I need the short upright that ties the upper and lower side members of a machine bed together, about midway between two legs. Take the top of the lower member as z = 0. That member is a steel tube 100 x 100 with 6 mm walls, running along y and centred on x = 0. The upper one is a steel tube 200 wide and 150 high with 8 mm walls. Its underside is at z = 222 and its centre at x = 25.

The post has to make the two bend as one when a gantry rolls over. Reckon with 5 kN straight down. The bed is painted and stands indoors. We build 200 machines with four posts each, so 800 a year.

The post fills a 222 mm gap between two steel tubes and carries 5 kN. Almost any section would bear that, so the joints decide the size.

I take S235 square tube, 100 x 100 x 6, sawn square to 222 mm and welded all round at both ends. It is as wide as the lower tube, so its side walls stand over that tube's walls and the load does not dish the top face; the weld has to fill the gap at the tube's rounded corners. At the upper end it spans x = -50 to 50. The wide tube reaches from -75 to 125, so the whole outline lands on its flat underside.

The section is about 2,160 mm², which gives 5000 / 2160 = 2.3 MPa. It needs no holes or end plates, and either end can go up.

The part in build123d (millimetres):

```python
"""Frame post."""

import math
from build123d import *

X, Y, Z = Vector(1, 0, 0), Vector(0, 1, 0), Vector(0, 0, 1)
CHORD_H = 150
LIGHT_WALL = 6
CHORD_TOP = 642
CHORD_UNDER = CHORD_TOP - CHORD_H
STRINGER, STRINGER_Z = 100, 220
STRINGER_TOP = STRINGER_Z + STRINGER / 2


def outline(points, plane=Plane.XY):
    """A closed sketch through points (u, v), or (u, v, r) for a rounded corner."""
    corners = [Vector(*p[:2]) for p in points]
    runs = []
    for k, corner in enumerate(corners):
        r = points[k][2] if len(points[k]) > 2 else 0
        back, ahead = (corners[k - 1] - corner).normalized(), (corners[(k + 1) % len(corners)] - corner).normalized()
        half = math.radians(back.get_angle(ahead)) / 2
        runs.append([corner + back * r / math.tan(half), corner + (back + ahead).normalized() * (r / math.sin(half) - r), corner + ahead * r / math.tan(half)] if r else [corner])
    edges = []
    for run, after in zip(runs, runs[1:] + runs[:1]):
        if len(run) == 3:
            edges.append(Edge.make_three_point_arc(*run))
        if (after[0] - run[-1]).length > 1e-6:
            edges.append(Edge.make_line(run[-1], after[0]))
    return plane * Face(Wire(edges))


def rect(u0, u1, v0, v1, r=0):
    return [(u0, v0, r), (u1, v0, r), (u1, v1, r), (u0, v1, r)]


def centred(w, h, r=0, at=(0, 0)):
    return rect(at[0] - w / 2, at[0] + w / 2, at[1] - h / 2, at[1] + h / 2, r)


def prism(axis, start, end, points, mode=Mode.ADD):
    """Extrudes an outline along an axis: points are (y, z) along X, (x, z) along Y and (x, y) along Z."""
    way, plane = {"X": (X, Plane.YZ.offset(start)), "Y": (Y, Plane.XZ.offset(-start)), "Z": (Z, Plane.XY.offset(start))}[axis]
    extrude(outline(points, plane), abs(end - start), way if end > start else -way, mode=mode)


def pocket(axis, start, end, points):
    prism(axis, start, end, points, Mode.SUBTRACT)


def tube(axis, start, end, w, h, wall):
    prism(axis, start, end, centred(w, h, 2 * wall))
    pocket(axis, start, end, centred(w - 2 * wall, h - 2 * wall, wall))


with BuildPart() as post:
    tube("Z", 0, CHORD_UNDER - STRINGER_TOP, STRINGER, STRINGER, LIGHT_WALL)

result = post.part
```
